We need the foot of a robot arm, 200 a year. It joins the first joint to a pedestal and lets the supply cable in. Datum: pedestal top, z = 0, on the arm's axis.

- Pedestal: 280 mm square; four M10 bolts on Ø220 at 0°, 90°, 180° and 270°; 8 mm dowels on Ø186 at 0° and 180°.
- Joint: a disc Ø163.94 fills z = 63 to 75.5. It has 20 radial M5 threads at z = 68.5, the first at 9°, and a 6 mm key pin at 0°, z = 69.5. The joint turns just above z = 76.
- A rubber band, 13.5 wide, moulded for a Ø177 seat, covers those screws.
- Bottom lid: Ø168, 3 thick, four M3 screws on Ø158.
- Inlet socket M20 × 1.5 at 45°; vent M12 × 1.5 at -45°. The socket's shell earths the base through its thread, which must be bare.

Loads: 550 N m of twist; 290 N m of tilt, or 560 N m for an instant. Coolant mist, IP54.

Top, underside, bore and side flats all locate or seal something, so a casting would still need most of the machining. I turn the base from 6061 hollow bar, then mill and drill it, which needs no pattern.

The neck is Ø177 outside and Ø164 inside. Its 6.5 mm wall takes an M5 countersunk head, 3 mm deep, and keeps 3.5 mm under it. Each screw bears 550 / 0.082 / 20 = 335 N from the twist, and at most 2 × 560 / (20 × 0.082) = 680 N from the tilt. The disc rests on an 8 mm ledge, above a Ø148 room where the cable turns upward. A slot open at the top takes the key pin.

Four lobes reach 250 mm across and carry the bolts, whose heads sit on 11 mm of metal in pockets open to the outside. Between the lobes the foot is cut to 196 mm across flats. That gives the socket a flat face and 24 mm of wall for its thread; the vent is sunk 12 mm. The neck also has a shallow groove with a zero mark. Tumbling and paint finish it. The fits, threads, underside and bolt seats are masked: the disc has 0.06 mm of play, and a 0.05 mm coat would take 0.1 mm off the bore; paint that the bolts clamp would creep and let them slacken.

CAD program (FreeCAD, mm):

```python
"""Base."""

from math import cos, pi, radians, sin, sqrt, tan

import FreeCAD as App
import Part
from FreeCAD import Vector

SHOULDER_HEIGHT = 178
SEAM_GAP = 0.5  # between links that turn on each other
LEAD_IN = 0.5
PITCH = {2: 0.4, 2.5: 0.45, 3: 0.5, 4: 0.7, 5: 0.8, 6: 1, 8: 1.25, 10: 1.5}
TAP_DRILL = {2: 1.6, 2.5: 2.05, 3: 2.5, 4: 3.3, 5: 4.2, 6: 5, 8: 6.8, 10: 8.5}
CLEAR = {2: 2.4, 2.5: 2.9, 3: 3.4, 4: 4.5, 5: 5.5, 6: 6.6, 8: 9, 10: 11}  # ISO 273
COUNTERSUNK_HEAD = 2.24  # x the thread, ISO 10642
SUNK = 0.1  # countersunk heads lie so far under a round face
DRILL_POINT = 140
JOINT_FRONT = -102  # of the first joint, from the shoulder
BAND_SEAT = 177
NECK_BORE = 164
NECK_DEPTH = 12.5
NECK_SCREWS = 20
NECK_SCREW = (5, 16)
NECK_SCREW_AT = 7
NECK_KEY = (6, 14, 5.5, 6)
KEY_PLAY = 0.02
BASE_TOP = SHOULDER_HEIGHT + JOINT_FRONT - SEAM_GAP
BASE, BASE_FLATS, LOBE, LOBE_CORNER, LOBE_ROOT = 250, 196, 66, 8, 11
FOOT_CIRCLE, FOOT_BOLT, FOOT_POCKET, FOOT_SEAT = 220, 10, 22, 11
FOOT_DOWEL, FOOT_DOWEL_CIRCLE = 8, 186
NECK, NECK_FROM, NECK_TO = 172, 53, 62
BASE_ROOM, LID, LID_THICK, LID_CIRCLE, LID_SCREW = 148, 168, 3, 158, (3, 10)
INLET_HEIGHT, VENT_ANGLE, VENT_MOUTH, VENT_SINK = 17.5, -45, 17, 12
INLET_ANGLE, INLET_THREAD, VENT_THREAD = 45, 20, 12
MARK, MARK_KEY, MARK_FLOOR = (18, 6), (5, 9), 83  # the zero mark in the neck

X, Y, Z = Vector(1, 0, 0), Vector(0, 1, 0), Vector(0, 0, 1)


def polar(r, angle, z=0):
    return Vector(r * cos(radians(angle)), r * sin(radians(angle)), z)


def profile(*corners):
    """A face in XY through corners (x, y). A third number chamfers the corner, or rounds it if negative."""
    points = [Vector(c[0], c[1], 0) for c in corners]
    turns = []
    for i, c in enumerate(corners):
        p = points[i]
        size = c[2] if len(c) > 2 else 0
        before = (points[i - 1] - p).normalize()
        after = (points[(i + 1) % len(points)] - p).normalize()
        if size > 0:
            turns.append([p + before * size, p + after * size])
        elif size < 0:
            r, half = -size, before.getAngle(after) / 2
            inward = (before + after).normalize()
            reach = r / tan(half)
            turns.append([p + before * reach, p + inward * (r / sin(half) - r), p + after * reach])
        else:
            turns.append([p])
    edges = []
    for i, turn in enumerate(turns):
        if len(turn) == 3:
            edges.append(Part.Arc(*turn).toShape())
        elif len(turn) == 2:
            edges.append(Part.LineSegment(*turn).toShape())
        edges.append(Part.LineSegment(turn[-1], turns[(i + 1) % len(turns)][0]).toShape())
    return Part.Face(Part.Wire(edges))


def turned(*corners):
    """A turned piece, from half its section through corners (r, z)."""
    half = profile(*corners)
    half.rotate(Vector(0, 0, 0), X, 90)
    return half.revolve(Vector(0, 0, 0), Z, 360)


def on_circle(circle, count, z, start=0, down=False):
    """Places on a bolt circle, looking up or down."""
    return [App.Placement(polar(circle / 2, start + 360 * k / count, z), App.Rotation(X, 180 if down else 0)) for k in range(count)]


def round_about(d, count, z, start=0):
    """Places round a cylinder, looking outward."""
    return [App.Placement(Vector(0, 0, 0), App.Rotation(Z, start + 360 * k / count))
            * App.Placement(Vector(d / 2, 0, z), App.Rotation(Y, 90)) for k in range(count)]


def hole(places, wall, depth, through=False):
    """Tools for like holes with a wall through (r, z). Each place is a mouth, with z pointing out of the metal."""
    r = wall[-1][0]
    point = 0 if through else r / tan(radians(DRILL_POINT / 2))
    tool = turned((0, 0.2), *wall, (r, -depth), (0, -depth - point))
    return [tool.transformed(at.toMatrix()) for at in places]


def tapped(m, places, grip):
    """Threads for a screw that reaches grip deep."""
    depth = round(grip + 1.6 * PITCH[m], 1)
    return hole(places, [(m / 2, 0.2), (m / 2, -depth), (TAP_DRILL[m] / 2, -depth)], round(depth + 2 * PITCH[m], 1))


def clearance(m, places, through):
    return hole(places, [(CLEAR[m] / 2, 0.2)], through, True)


def countersunk(m, places, through, sunk=0):
    r, head = CLEAR[m] / 2, COUNTERSUNK_HEAD * m / 2 + sunk
    return hole(places, [(head + 0.2, 0.2), (r, r - head)], through, True)


def reamed(d, places, depth):
    return hole(places, [(d / 2, 0.2)], depth)


def key_slot(key, d, end):
    """The slot for a key pin through the wall of a neck with bore d and its end face at z = end."""
    width, depth = key[0] + KEY_PLAY, key[3] + key[0] / 2 + 1
    return Part.makeBox(10, width, depth, Vector(d / 2 - 1, -width / 2, end - depth))


def base_body():
    rim, seat, ledge = BASE / 2 + 3, BAND_SEAT / 2, BASE_TOP - NECK_DEPTH
    return turned((LID / 2 + 0.25, 0), (rim, 0), (rim, 18), (95.5, 35.5, -10), (91, 48), (seat, 49), (seat, NECK_FROM), (NECK / 2, NECK_FROM), (NECK / 2, NECK_TO), (seat, NECK_TO),
                  (seat, BASE_TOP, LEAD_IN), (NECK_BORE / 2, BASE_TOP, LEAD_IN), (NECK_BORE / 2, ledge), (BASE_ROOM / 2, ledge, LEAD_IN), (BASE_ROOM / 2, LID_THICK + 0.5), (LID / 2 + 0.25, LID_THICK + 0.5))


def base_outline():
    end, side = BASE / 2, LOBE / 2
    root = BASE_FLATS / sqrt(2) - side  # where a lobe meets the flats
    corners = []
    for c, s in ((1, 0), (0, 1), (-1, 0), (0, -1)):
        for x, y, r in ((end, -side, LOBE_CORNER), (end, side, LOBE_CORNER), (root, side, LOBE_ROOT), (side, root, LOBE_ROOT)):
            corners.append((c * x - s * y, s * x + c * y, -r))
    return profile(*corners)


def base_side(angle, r=BASE_FLATS / 2, z=INLET_HEIGHT):
    return round_about(2 * r, 1, z, angle)[0]


def lid_places(z):
    return on_circle(LID_CIRCLE, 4, z, down=True)


def base_holes():
    wall = (BASE_FLATS - BASE_ROOM) / 2 + 1.5
    neck = countersunk(NECK_SCREW[0], round_about(BAND_SEAT, NECK_SCREWS, BASE_TOP - NECK_SCREW_AT, 180 / NECK_SCREWS), (BAND_SEAT - NECK_BORE) / 2 + 0.5, SUNK)
    under = (clearance(FOOT_BOLT, on_circle(FOOT_CIRCLE, 4, 0, down=True), FOOT_SEAT + 1)
             + reamed(FOOT_DOWEL, on_circle(FOOT_DOWEL_CIRCLE, 2, 0, down=True), 12)
             + tapped(LID_SCREW[0], lid_places(LID_THICK + 0.5), LID_SCREW[1] - LID_THICK))
    vent = hole([base_side(VENT_ANGLE)], [(VENT_MOUTH / 2, 0.2), (VENT_MOUTH / 2, -VENT_SINK), (VENT_THREAD / 2, -VENT_SINK)], wall, True)
    inlet = hole([base_side(INLET_ANGLE)], [(INLET_THREAD / 2, 0.2)], wall, True)
    return neck + under + vent + inlet


def foot_pockets():
    r, near, far = FOOT_POCKET / 2, FOOT_CIRCLE / 2, FOOT_CIRCLE / 2 + FOOT_POCKET
    a, b = Vector(near, r, FOOT_SEAT), Vector(near, -r, FOOT_SEAT)
    c, d = Vector(far, -r, FOOT_SEAT), Vector(far, r, FOOT_SEAT)
    slot = Part.Wire([Part.Arc(a, Vector(near - r, 0, FOOT_SEAT), b).toShape(), Part.LineSegment(b, c).toShape(),
                      Part.Arc(c, Vector(far + r, 0, FOOT_SEAT), d).toShape(), Part.LineSegment(d, a).toShape()])
    pocket = Part.Face(slot).extrude(Vector(0, 0, NECK_FROM))
    return [pocket.rotated(Vector(0, 0, 0), Z, 90 * k) for k in range(4)]


def rounded_bar(length, width, r, x=0):
    a, b = length / 2, width / 2
    return profile((x - a, -b, -r), (x + a, -b, -r), (x + a, b, -r), (x - a, b, -r)).extrude(Vector(0, 0, 20))


def zero_mark():
    mark = rounded_bar(MARK[1], MARK[0], 2.1).fuse(rounded_bar(MARK_KEY[1], MARK_KEY[0], 2.1, MARK[1] / 2)).removeSplitter()
    return mark.transformed(base_side(VENT_ANGLE, MARK_FLOOR, NECK_FROM + MARK[1] / 2 + 0.5).toMatrix())


def make_base():
    base = base_body().common(base_outline().extrude(Vector(0, 0, BASE_TOP)))
    base = base.cut(foot_pockets())
    base = base.cut(zero_mark())
    base = base.cut(key_slot(NECK_KEY, NECK_BORE, BASE_TOP)).removeSplitter()
    return base.cut(base_holes())


result = make_base()
Part.show(result)
```
